A toy is driven by two small wheels on one axle, and both must turn with it. Distances are in mm from the middle, where a vertical pinion ends 3 above the axle's centreline.

The wheels are 4.8 wide with a 1.95 bore, and their inner faces belong at ±6.9, clear of the bearing case that ends at ±6.2. The case walls, from 5 to 6.2 on each side, hold the bearings: one round of 2.9 bore, the other a slot 2.95 wide.

A crown gear with a 2.75 bore sits between 0 and +4.9. It is pushed on from the plus end, and its depth decides how it meshes with the pinion, so it must not depend on the press operator.

If a child holds one wheel while the motor stalls, that wheel takes up to 78 N mm. The yearly need is 200,000.

Every hub should find its place by a hard stop. The axle therefore has a collar, 3.6 mm across and 1.2 mm wide, whose face lies exactly at the middle; the crown gear is pressed against it. The collar stays 1.2 mm below the pinion.

The body is 2.8 mm for the gear and the two bearings. Each end drops to 2 mm over 4.8 mm, and the shoulders at ±6.9 mm stop the wheels. A rolled knurl on the ends measures 2.2 mm, so the gear slides over it freely and starts to grip only on the 2.8 mm body. The gear passes the same 78 N mm, too much to trust to a 0.05 mm press of acetal on smooth steel once the plastic has relaxed. Its seat is therefore knurled too, to 3.0 mm over the crests, but only from 0.5 to 4.5 mm from the middle: a knurl that ran on to 5 mm would jam in the 2.9 mm bearing. The whole axle is 23.4 mm long.

Heading suits this: the ends are reduced and the collar upset from one piece of steel wire, then nickel plated. The worst case on a single wheel seat is 16 x 78 / (π x 2³) = 50 MPa, well within soft steel.

The model, in build123d:

```python
"""Drive axle, standing on its minus end: the brief's middle lies at z = 11.7, and the plus end is up."""

from itertools import accumulate
from build123d import *

WHEEL_X = 6.9
TYRE_W = 3
FLANGE_W = 0.9
DRIVE_W = TYRE_W + 2 * FLANGE_W
SHAFT_D, JOURNAL_D, AXLE_COLLAR = 2, 2.8, (3.6, 1.2)  # a knurled seat of 2.2 over its crests passes a journal's bearing freely
AXLE_STEPS = [(SHAFT_D, DRIVE_W), (JOURNAL_D, WHEEL_X - AXLE_COLLAR[1]), AXLE_COLLAR, (JOURNAL_D, WHEEL_X), (SHAFT_D, DRIVE_W)]


def turned(points, arc=360, mode=Mode.ADD):
    """A profile of (radius, height) revolved about z."""
    with BuildSketch(Plane.XZ) as profile:
        with BuildLine():
            Polyline(*points, close=True)
        make_face()
    return revolve(profile.sketch, Axis.Z, arc, mode=mode)


def shaft_profile(steps):
    """Wire struck to its steps, with both ends pointed; each hub is pressed home against a shoulder.
    Diamond knurls are rolled on the seats, and grip no bore but their own hub's; their crests stand 0.1 proud and are not drawn"""
    ends = [0, *accumulate(length for _, length in steps)]
    (first, _), *shoulders, (last, top) = [(d / 2, z) for (d, _), *span in zip(steps, ends, ends[1:]) for z in span]
    return [(0, 0), (first - 0.15, 0), (first, 0.3), *shoulders, (last, top - 0.3), (last - 0.15, top), (0, top)]


steps = AXLE_STEPS

with BuildPart() as wire:
    turned(shaft_profile(steps))

result = wire.part
```
